The robot's front and rear skins are 2 mm aluminium sheets, each wrapped round two corners. They need an edge at top and bottom by which they are screwed to the frame, and which keeps them in shape. Four per robot, 200 a year; I'd like a single part for all four places.

Seen from above, from the middle of the body, with y pointing towards the skin in question: the skin's inner face runs at x ±328 and y 398, with 78 mm corner radii, and ends at y 232.75. M4 screws go into the frame's plates at x ±110, y 381 and at x ±311, y 265. Parts right under the frame's lower plate reach out to x ±288 and y 343, and pillars that stand on its upper plate to x ±288 and y 366.

At the bottom rear, the tips of four pump screws (M5) may come through the plate at x 5, 75, 145 and 215, y 375. The shell gets washed down.

One part for four places means that every rim carries every hole. It is a flat U of 2 mm 5052, laser-cut to the inside of the skin, with the 78 mm corners, and welded to it. The same alloy and thickness as the skin make the welding easy. It needs no bend, because a flange folded on a sheet with wrapped corners would have to shrink or buckle there.

The band is 30 mm wide. Its inner edge runs at x 298 and y 368, clear of the parts under the frame and, by 2 mm at the front, of the pillars on top of it, and leaves metal all round the screws.

The four fixing holes are 5.5 mm for M4 screws, so a welded panel can shift about 0.7 mm each way to line up its seams. Four 8 mm holes clear the pump screws. They only matter at the bottom rear and do no harm elsewhere.

CAD program (build123d, mm):

```python
"""Panel rim."""

import math
from build123d import *

UP = (0, 0, 1)
RIGHT = (1, 0, 0)
FORE = (0, 1, 0)
SIDES, CUT = (1, -1), Mode.SUBTRACT
CLEAR = {3: 3.4, 4: 4.5, 5: 5.5, 6: 6.6, 8: 9, 10: 11}
HALF_W, HALF_L, CORNER_R = 330, 400, 80
SKIN = 2
SEAM_Y, SEAM_GAP, RIM_W = 232, 1.5, 30
END_SCREWS = [(s * x, y) for s in SIDES for x, y in ((110, 381), (311, 265))]
PUMPS, PUMP_SCREWS = [(-180, -338), (-40, -338)], [(sx * 35, sy * 37) for sx in SIDES for sy in SIDES]


def outline(*corners):
    """A face through corners (u, v) or (u, v, radius)."""
    edges, runs = [], []
    for before, corner, after in zip(corners[-1:] + corners[:-1], corners, corners[1:] + corners[:1]):
        p, r = Vector(*corner[:2]), sum(corner[2:])
        back, on = (Vector(*before[:2]) - p).normalized(), (Vector(*after[:2]) - p).normalized()
        half = math.radians(back.get_angle(on)) / 2
        runs.append((p + back * r / math.tan(half), p + on * r / math.tan(half)))
        if r:
            edges.append(Edge.make_three_point_arc(runs[-1][0], p + (back + on).normalized() * (r / math.sin(half) - r), runs[-1][1]))
    edges += [Edge.make_line(a[1], b[0]) for a, b in zip(runs, runs[1:] + runs[:1]) if (a[1] - b[0]).length > 1e-6]
    return Face(Wire.combine(edges)[0])


def strip(t, r, *path):
    """The section of a sheet that lies to the left of path and is bent to the inside radius r."""
    points = [Vector(*p) for p in path]
    ways = [(b - a).normalized() for a, b in zip(points, points[1:])]
    near, far = [], []
    for p, a, b in zip(points, ways[:1] + ways, ways + ways[-1:]):
        q, turn = p + Vector(-a.Y - b.Y, a.X + b.X) * t / (1 + a.dot(b)), a.cross(b).Z
        radii = (0, 0) if abs(turn) < 1e-9 else (r + t, r) if turn > 0 else (r, r + t)
        near.append((p.X, p.Y, radii[0]))
        far.append((q.X, q.Y, radii[1]))
    return outline(*near, *far[::-1])


def slab(axis, face, start, end, mode=Mode.ADD):
    """Extrudes a face along an axis; its (u, v) are (y, z), (x, z) or (x, y)."""
    plane, way = {"x": (Plane.YZ.offset(start), RIGHT), "y": (Plane.XZ.offset(-start), FORE), "z": (Plane.XY.offset(start), UP)}[axis]
    extrude(plane * face, end - start, dir=way, mode=mode)


def rods(d, starts, way, length, mode=Mode.ADD):
    add([Solid.make_cylinder(d / 2, length, Plane(p, z_dir=way)) for p in starts], mode=mode)


def holes(d, starts, way, depth):
    rods(d, starts, way, depth, CUT)


def flat(points, z):
    return [(x, y, z) for x, y in points]


x, y, end = HALF_W - SKIN, HALF_L - SKIN, SEAM_Y + SEAM_GAP / 2
with BuildPart() as rim:
    slab("z", strip(RIM_W, CORNER_R - SKIN - RIM_W, (x, end), (x, y), (-x, y), (-x, end)), 0, SKIN)
    holes(CLEAR[5], flat(END_SCREWS, 0), UP, SKIN)
    holes(8, [(-px - u, -py - v, 0) for px, py in PUMPS for u, v in PUMP_SCREWS if v < 0], UP, SKIN)  # room for the tips of the pumps' screws

result = rim.part
```
